A sliding 2 mm pin keeps an aircraft's parachute hatch shut, and this bracket guides it. Datum is the pin's axis, at the front edge of the hatch opening. The upper body shell's inside lies 16 to 17 mm above and curves down to both sides. The hatch's lug ends 4.5 mm behind the edge; the pin runs in a brass bush, 3 mm across and 20 long, which should end close to the lug. The servo's carrier comes from ahead and meets the bracket 17 mm ahead of the edge. It has 2.9 mm tapping screws 7 and 21 mm to the right, 16 below the axis, and a 4 mm peg, 2.5 mm long, 14 to the right and 10 below. The packed pilot chute lifts the lug with 9 N. 300 a year, kept free of jamming dust.

The pin must not bend under the lug, so the bush has to reach past the opening's edge. A snout carries it 3 mm behind that edge and leaves 1.5 mm to the lug. The bush is glued into a 3.1 mm bore, chamfered at its front.

Everything hangs from a foot that follows the shell, 1.5 mm thick, 60 wide and 22.5 long. It spreads 9 N over a large glue face. That curved foot, the snout and the screw bosses would take several pieces in sheet; PA12 prints them as one.

The carrier meets a 3 mm upright plate with two 2 mm webs behind it. Its screws cut their thread in bosses 8 mm deep with 2.3 mm holes. The peg enters a chamfered 4.3 mm hole, which places the carrier before the screws go in.

CAD program (FreeCAD, mm):

```python
"""Latch bracket. Holds the latch pin's bush close to the lug.

Drawn in the aircraft's axes: x points forward, y to the left, z up. The datum, on the pin's axis at the opening's front edge, lies at (430, 0, 48).
"""

import math
import FreeCAD as App
import Part
from FreeCAD import Vector

TAIL_END = -165
NOSE_TIP = 693
FUSELAGE = [(TAIL_END, 33, 33, 33, 2, 2), (-121, 39, 38, 38, 2.1, 2.1), (-50, 47, 46, 46, 2.2, 2.3), (15, 55, 53, 53, 2.3, 2.4),
            (100, 63, 61, 61, 2.4, 2.5), (200, 69, 66, 65, 2.4, 2.6), (300, 71, 67, 66, 2.4, 2.6), (420, 70, 66, 65, 2.4, 2.6),
            (530, 66, 60, 61, 2.4, 2.7), (580, 62, 54, 54, 2.4, 2.9), (620, 56, 46, 44, 2.3, 3.1), (650, 47, 37, 36, 2.2, 3),
            (672, 35, 26, 28, 2.1, 2.6), (686, 21, 15, 18, 2, 2.2), (691, 11, 8, 10, 2, 2), (NOSE_TIP, 3, 2, 3, 2, 2)]
BODY_SKIN = {1: 0.88, -1: 1.05}
BOND = 0.15                                   # glue line
UNDER_SHELL = {side: wall + BOND for side, wall in BODY_SKIN.items()}
DRAFT = 2
PILOT = {2.2: 1.7, 2.9: 2.3}                  # holes for screws that cut their own thread
CHUTE_OPENING = (252, 430, 41, 41, 10)
FLANGE_T = 1.5
LATCH_Z = 48
LATCH_GUIDE, LATCH_BUSH, CARRIER_SCREWS, CARRIER_PEG = (427, 447), (3, 2.1), [(-21, 32), (-7, 32)], (-14, 38)
AFT = Vector(-1, 0, 0)


def between(rows, s):
    """The row at s, on curves that pass through the given rows and never overshoot them."""
    rates = [[(v - u) / (b[0] - a[0]) for u, v in zip(a, b)] for a, b in zip(rows, rows[1:])]
    slopes = [rates[0], *([2 * p * q / (p + q) if p * q > 0 else 0 for p, q in zip(a, b)] for a, b in zip(rates, rates[1:])), rates[-1]]
    k = min(max(sum(r[0] <= s for r in rows) - 1, 0), len(rows) - 2)
    h = rows[k + 1][0] - rows[k][0]
    t = (s - rows[k][0]) / h
    if not 0 <= t <= 1:
        end = k + (t > 1)
        return [v + p * (s - rows[end][0]) for v, p in zip(rows[end], slopes[end])]
    return [(1 + 2 * t) * (1 - t) ** 2 * a + t * (1 - t) ** 2 * h * p + t * t * (3 - 2 * t) * b + t * t * (t - 1) * h * q
            for a, b, p, q in zip(rows[k], rows[k + 1], slopes[k], slopes[k + 1])]


def steps(a, b, count):
    return [a + (b - a) * k / count for k in range(count + 1)]


def curve(points):
    spline = Part.BSplineCurve()
    spline.interpolate(Points=points, Parameters=[float(k) for k in range(len(points))])
    return spline.toShape()


def line(a, b):
    return Part.LineSegment(a, b).toShape()


def sin(degrees):
    return math.sin(math.radians(degrees))


def cos(degrees):
    return math.cos(math.radians(degrees))


def hull_row(x, depth=0.0):
    row, ahead = between(FUSELAGE, x), between(FUSELAGE, x + 0.1)
    return [x, *(max(row[i] - depth * math.hypot(1, (ahead[i] - row[i]) / 0.1), 1) for i in (1, 2, 3)), *row[4:]]


def hull_point(x, side, angle, depth=0.0):
    """A point of the fuselage's section; angle runs from 0 on the left to 180 on the right."""
    _, half, top, bottom, n_top, n_bottom = hull_row(x, depth)
    high, n = (top, n_top) if side > 0 else (bottom, n_bottom)
    c, s = cos(angle), abs(sin(angle))
    r = (abs(c) ** n + s ** n) ** (-1 / n)
    return Vector(x, (half - math.tan(math.radians(DRAFT)) * high * r * s) * r * c, side * high * r * s)


def hull_arc(x, side, depth=0.0):
    return [hull_point(x, side, angle, depth) for angle in steps(0, 180, 16)]


def loft(wires):
    return Part.makeLoft(wires, True, False, False, 8)


def hull_half(xs, side, depth=0.0):
    return loft([Part.Wire([curve(p), line(p[-1], p[0])]) for p in (hull_arc(x, side, depth) for x in xs)])


def hull_layer(x0, x1, depths, side=1):
    """A layer between two depths under the fuselage's surface; a negative depth lies outside."""
    wires = []
    for x in steps(x0, x1, 8):
        a, b = (hull_arc(x, side, d) for d in depths)
        wires.append(Part.Wire([curve(a), line(a[-1], b[-1]), curve(b[::-1]), line(b[0], a[0])]))
    return loft(wires)


def block(x0, x1, y0, y1, z0, z1):
    return Part.makeBox(x1 - x0, y1 - y0, z1 - z0, Vector(x0, y0, z0))


def rod(a, b, d):
    """A round boss or hole from a to b."""
    way = Vector(*b) - Vector(*a)
    return Part.makeCylinder(d / 2, way.Length, Vector(*a), way)


def lead_in(mouth, inward, d, size=0.4):
    """A chamfer at the mouth of a bore."""
    return Part.makeCone(d / 2 + size, d / 2 - 0.2, size + 0.2, Vector(*mouth), inward)


def oblong(x0, x1, y0, y1, r, height):
    box = block(x0, x1, y0, y1, 0, height)
    return box.makeFillet(r, [e for e in box.Edges if e.BoundBox.ZLength > height / 2])


def hang_from_shell(bracket, x0, x1, half):
    """Ends a bracket in a foot that is bonded under the upper shell."""
    under = UNDER_SHELL[1]
    bracket = bracket.common(hull_half(steps(x0 - 70, x1 + 70, 8), 1, under + FLANGE_T / 2))
    foot = hull_layer(x0 - 2, x1 + 2, (under, under + FLANGE_T)).common(oblong(x0, x1, -half, half, 4, 80))
    return bracket.fuse(foot).removeSplitter()


x0, (tip, face), right = CHUTE_OPENING[1] + 0.5, LATCH_GUIDE, CARRIER_SCREWS[0][0] - 5

bracket = block(face - 3, face, right, 4, 27, 80)
ribs = []
for y in (right + 1, 3):
    corners = [(face - 3, 27), (face - 3, 80), (x0 + 1, 80), (x0 + 1, LATCH_Z), (face - 3, 27)]
    profile = Part.Face(Part.makePolygon([Vector(x, y - 1, z) for x, z in corners]))
    ribs.append(profile.extrude(Vector(0, 2, 0)))
bracket = bracket.multiFuse(ribs + [block(x0 + 1, face, -4, 4, LATCH_Z - 4, 80)]).removeSplitter()
bracket = hang_from_shell(bracket, x0, face + 6, 30)

bosses = [block(tip, x0 + 1, -4, 4, LATCH_Z - 4, LATCH_Z + 5)]
holes = [rod((tip, 0, LATCH_Z), (face, 0, LATCH_Z), LATCH_BUSH[0] + 0.1),
         lead_in((face, 0, LATCH_Z), AFT, LATCH_BUSH[0] + 0.1)]
for y, z in CARRIER_SCREWS:
    bosses.append(rod((face - 8, y, z), (face, y, z), 7))
    holes.append(rod((face - 8, y, z), (face, y, z), PILOT[2.9]))
holes.append(rod((face - 3, *CARRIER_PEG), (face, *CARRIER_PEG), 4.3))
holes.append(lead_in((face, *CARRIER_PEG), AFT, 4.3))

bracket = bracket.multiFuse(bosses).removeSplitter()
for hole in holes:
    bracket = bracket.cut(hole)

result = bracket
Part.show(result)
```
